At the front of a 45 g motor rotor, something fixed to the plain 2.3 mm shaft has to take the forward thrust and set the end play at 0.3 mm, without any shimming. It runs against a steel washer, 5.5 mm across, whose rear face is 1.8 mm behind the motor's front face; the rotor's front insulator begins at 4.2 mm, and the windings leave 5.3 mm across round the shaft. The magnets pull the rotor forward all the time, a dropped parcel adds about 44 N, the speed is 22,000 rpm, and 100,000 are needed a year.

If the end play is to need no shims, the part must be able to stop anywhere along the shaft. So it is a plain ring with no shoulder, pressed on last to a gauge. At 1.2 mm thick it leaves another 1.2 mm before the rotor's insulator, which takes up any variation.

The outside is 4.8 mm, inside the room that the windings leave, and gives the washer a broad face to run on.

The bore grips on three lands, each 10° wide, that are 0.08 mm tight on diameter; between them it is relieved to 2.4 mm. Brass yields at such narrow lands, so the press force stays moderate over the pierced bore's tolerance. Whether the grip holds 44 N is to be tested. Brass strip is pierced and blanked in one die, then tumbled to take off the burr that would score the washer.

The part in FreeCAD (millimetres):

```python
"""Thrust collar. z = 0 is the face that runs on the washer, 1.8 behind the motor's front face; z points to the rear."""

import math

import FreeCAD as App
import Part
from FreeCAD import Vector

SHAFT_D = 2.3  # the standard shaft of a 380/390 motor
SLIP_D = 2.4  # the bore between the lands
THRUST_D = 4.8
THRUST_L = 1.2
THRUST_GRIP = 0.08
LAND_ARC = 10


def polar(radius, angle):
    return Vector(radius * math.cos(math.radians(angle)), radius * math.sin(math.radians(angle)), 0)


def arc(radius, start, end):
    return Part.Arc(polar(radius, start), polar(radius, (start + end) / 2), polar(radius, end)).toShape()


def gripping_bore(grip):
    """A tight bore, relieved but for three narrow lands, one toward +x."""
    tight = (SHAFT_D - grip) / 2
    slip = SLIP_D / 2
    edges = []
    for angle in (0, 120, 240):
        start = angle + LAND_ARC / 2
        end = angle + 120 - LAND_ARC / 2
        edges += [
            arc(tight, angle - LAND_ARC / 2, start),
            Part.LineSegment(polar(tight, start), polar(slip, start)).toShape(),
            arc(slip, start, end),
            Part.LineSegment(polar(slip, end), polar(tight, end)).toShape(),
        ]
    return Part.Face(Part.Wire(edges))


collar = Part.makeCylinder(THRUST_D / 2, THRUST_L)
collar = collar.cut(gripping_bore(THRUST_GRIP).extrude(Vector(0, 0, THRUST_L)))

result = collar
Part.show(result)
```
